This shaft turns the lower of two opposed rotors on a model helicopter, and the upper rotor's 2.98 mm shaft runs through it the other way. Heights are from the underside of the lower frame bearing.

- Frame bearings, 5 mm bore: 0 to 4 and 30 to 34 mm.
- Gear hub, 5 mm bore: its inner shoulder is at -4.5, its two M1.6 set screws at -2.2.
- Collar with one set screw at 37; rotor hub with two at 68.6.
- A swashplate ball, 5.02 mm bore, rides at 57.
- Top bearing holder, 4.96 mm bore, pressed on from 142.5 to its shoulder at 147.5.
- Torque 0.25 N m at peak; side force 2 N at 150; up to 2,000 rpm.
- Hubs must come off again after a crash.
- Needed: 20,000 a year.

The shoulders at -4.5 and 147.5 set the length at 152 mm. The outside is 4.98 mm, which slides into the 5 mm bearings and grips the 4.96 mm holder. A 3.5 mm bore leaves 0.26 mm round the inner shaft.

Three pairs of flats, 4 mm long and 4.5 mm across, lie under the set screws. They carry the torque, and a screw's burr on them stays below the round surface, so the hubs still slide off. The wall there is 0.5 mm.

The side force stresses the shaft most at the collar's flats, just above the upper bearing: 2 N x 115 mm = 230 N mm on 8.5 mm³, or 27 MPa.

Drawn stainless 420 tube, 3.5 mm inside and a little over 5 mm outside, is cut to length and chamfered on the lathe, the flats are milled, and the shaft is hardened to 45 HRC, so that screws and the sliding ball hardly mark it. Hardening can warp so thin a tube by more than the 0.02 mm of its fits, so it is then straightened and the outside is centreless ground to 4.98 mm, within 0.005 mm either way.

CAD program (CadQuery, mm):

```python
"""Hollow shaft. z = 0 is its lower end, at -4.5 in the brief; the heights in the constants are 50 mm more than the brief's."""

import cadquery as cq

SIDES = (1, -1)  # left, right
main_bearing = (5, 10, 4, 6.6)
low_bearing_z, high_bearing_z = 50, 80
hollow_d, hollow_bore, hollow_flat, hollow_from, hollow_to = 4.98, 3.5, 2.25, 45.5, 197.5
collar_z = high_bearing_z + main_bearing[2]
collar_screw_z, lower_screw_z = collar_z + 3, 118.6
hollow_flats = [(low_bearing_z - 4, low_bearing_z), (collar_screw_z - 2, collar_screw_z + 2), (lower_screw_z - 2, lower_screw_z + 2)]
d = hollow_d
bore = hollow_bore
start = hollow_from
end = hollow_to
flat = hollow_flat
flats = hollow_flats

shaft = (
    cq.Workplane("XY")
    .circle(d / 2)
    .extrude(end - start)
    .edges("%CIRCLE")
    .chamfer(0.25)
    .faces(">Z")
    .workplane()
    .hole(bore)
)
for low, high in flats:
    shaft = shaft.cut(
        cq.Workplane("XY", origin=(0, 0, low - start))
        .pushPoints([(0, s * (flat + 1)) for s in SIDES])
        .rect(d, 2)
        .extrude(high - low)
    )

result = shaft
```
